A short mast stands on the 3 mm plywood cover of a drone, and this piece backs it up from beneath. With the mast's centre as datum, a 9 mm round foot comes down through the cover and rests on the piece, held by one M3 screw from below. A 3 mm cable runs down beside the foot, and its plug, 4.2 x 8.8 mm, has to pass at assembly.

A knock on the mast brings 500 N mm, which the plywood shouldn't take at the edge of its hole. The cover lies on a deck, and this piece has to pass that deck's opening, which comes within 16 mm of the mast's centre. Ten a year.

The job is to spread 500 N mm over thin plywood, so I want the widest disc that fits: 28 mm across, which clears the deck's opening by 2 mm. It is glued under the cover.

It is cut by laser from 4.76 mm aluminium plate, and the 3.4 mm screw hole is drilled. Along the line of notch and hole 14.7 mm of width remains, and the knock gives 500/56 = 9 MPa, so the plate hardly bends.

A notch 5 mm wide starts 4.1 mm from the centre, just under the edge of the foot, and runs out through the rim. The plug passes with its long side along it. Between notch and screw hole 2.4 mm of metal stays, and the washer still has its full seat. The notch's outer corners are rounded to spare the cable.

The model, in FreeCAD:

```python
"""Mast plate. Spreads a knock on the mast over the cover. The cable beside the mast's foot passes through its notch."""

import math

import FreeCAD as App
import Part
from FreeCAD import Vector

M3_CLEAR = 3.4
MAST_FOOT_D = 9
EDGE_BREAK = 0.4
MAST_PLATE_D, MAST_PLATE_T, MAST_NOTCH = 28, 4.76, 5  # 3/16 inch plate under the cover

plate_r = MAST_PLATE_D / 2
notch_r = MAST_NOTCH / 2
notch_x = MAST_FOOT_D / 2 - EDGE_BREAK

# Rounded corners at the mouth of the notch
corner_r = 1.5
corner_y = notch_r + corner_r
corner_x = math.sqrt((plate_r - corner_r) ** 2 - corner_y ** 2)
rim_x = corner_x * plate_r / (plate_r - corner_r)
rim_y = corner_y * plate_r / (plate_r - corner_r)

rim_top = Vector(rim_x, rim_y, 0)
rim_bottom = Vector(rim_x, -rim_y, 0)
mouth_top = Vector(corner_x, notch_r, 0)
mouth_bottom = Vector(corner_x, -notch_r, 0)
end_top = Vector(notch_x + notch_r, notch_r, 0)
end_bottom = Vector(notch_x + notch_r, -notch_r, 0)

plan = Part.Wire([
    Part.Arc(rim_top, Vector(-plate_r, 0, 0), rim_bottom).toShape(),
    Part.Arc(rim_bottom, Vector(corner_x + corner_r, -corner_y, 0), mouth_bottom).toShape(),
    Part.LineSegment(mouth_bottom, end_bottom).toShape(),
    Part.Arc(end_bottom, Vector(notch_x, 0, 0), end_top).toShape(),
    Part.LineSegment(end_top, mouth_top).toShape(),
    Part.Arc(mouth_top, Vector(corner_x + corner_r, corner_y, 0), rim_top).toShape(),
])
plate = Part.Face(plan).extrude(Vector(0, 0, MAST_PLATE_T))
plate = plate.cut(Part.makeCylinder(M3_CLEAR / 2, MAST_PLATE_T + 2, Vector(0, 0, -1)))

result = plate
Part.show(result)
```
